Each front wheel of a driverless parcel vehicle turns on a fixed stub, which has to stand square on an 8 mm steel plate with a 25 mm hole. Outward from the plate's outer face, two bearings of 25 mm bore and 15 mm width sit at 3 to 18 mm and 48 to 63 mm, an M20x1 locking nut 9.6 mm thick clamps them from 63 mm, and the tyre's middle is at 32 mm. In a slide the tyre brings 2,340 N upward and 1,640 N inward at the road, 197 mm below the axis; water and salt reach the plate, and 200 stubs are needed a year.

The stub is round throughout, so it is turned in one piece, from S355 because it is welded to its plate.

The side force bends it by 1,640 x 197 = 323 N·m. The bending is greatest at the middle of the inner bearing, 10.5 mm from the plate, where the wheel load takes back 2,340 x 21.5 mm = 50. The remaining 273 N·m on the 25 mm journal give 178 MPa, about half the yield.

A 32 mm collar, 3 mm thick, lies on the plate and squares the stub before welding. It also forms the inner bearing's shoulder. In the corner between journal and collar, 255 N·m still give 166 MPa, and if it were sharp, a crack could start in it and cost the wheel. So this corner has a radius of 0.8 mm, which fits under the bearing's 1 mm chamfer. The tail is 12 mm long, so 4 mm stand out behind the plate for a second weld.

The journal stops at 60 mm, 3 mm inside the outer bearing. The M20x1 thread can then run out under the bearing, and the nut finds full thread where it seats. The thread ends at 75 mm, beyond the nut.

The part in FreeCAD (millimetres):

```python
"""Spindle. z points outward along its axis; the outer face of its plate, the knuckle, is at z = -51."""

import math

import FreeCAD as App
import Part
from FreeCAD import Vector

HUB_X = 404
HUB_ENDS = (-48, 12)
JOURNAL_D = 25
JOURNAL_SHORT = 3
JOURNAL_ROOT_R = 0.8  # at the collar, under the bearing's 1 mm chamfer
KNUCKLE_X = 345
KNUCKLE_T = 8
WEB_OUT = KNUCKLE_X + KNUCKLE_T


def spindle_profile():
    """Its tail fits the knuckle's reamed hole, and its collar squares it for welding."""
    r, web, (back, front) = JOURNAL_D / 2, WEB_OUT - HUB_X, HUB_ENDS
    tail, shoulder = web - KNUCKLE_T - 4, front - JOURNAL_SHORT
    root = JOURNAL_ROOT_R
    mid = root * (1 - math.sqrt(0.5))
    root_start, root_end = Vector(r + root, 0, back), Vector(r, 0, back + root)

    collar = Part.makePolygon([
        Vector(0, 0, tail), Vector(r - 0.5, 0, tail), Vector(r - 0.015, 0, tail + 0.5),
        Vector(r - 0.015, 0, web), Vector(16, 0, web), Vector(16, 0, back), root_start,
    ])
    fillet = Part.Arc(root_start, Vector(r + mid, 0, back + mid), root_end).toShape()
    journal = Part.makePolygon([
        root_end, Vector(r, 0, shoulder - 0.5), Vector(r - 0.5, 0, shoulder), Vector(10, 0, shoulder),
        Vector(10, 0, front + 11), Vector(9, 0, front + 12), Vector(0, 0, front + 12), Vector(0, 0, tail),
    ])
    return Part.Wire([*collar.Edges, fillet, *journal.Edges])


profile = spindle_profile()

result = Part.Face(profile).revolve(Vector(0, 0, 0), Vector(0, 0, 1), 360)
Part.show(result)
```
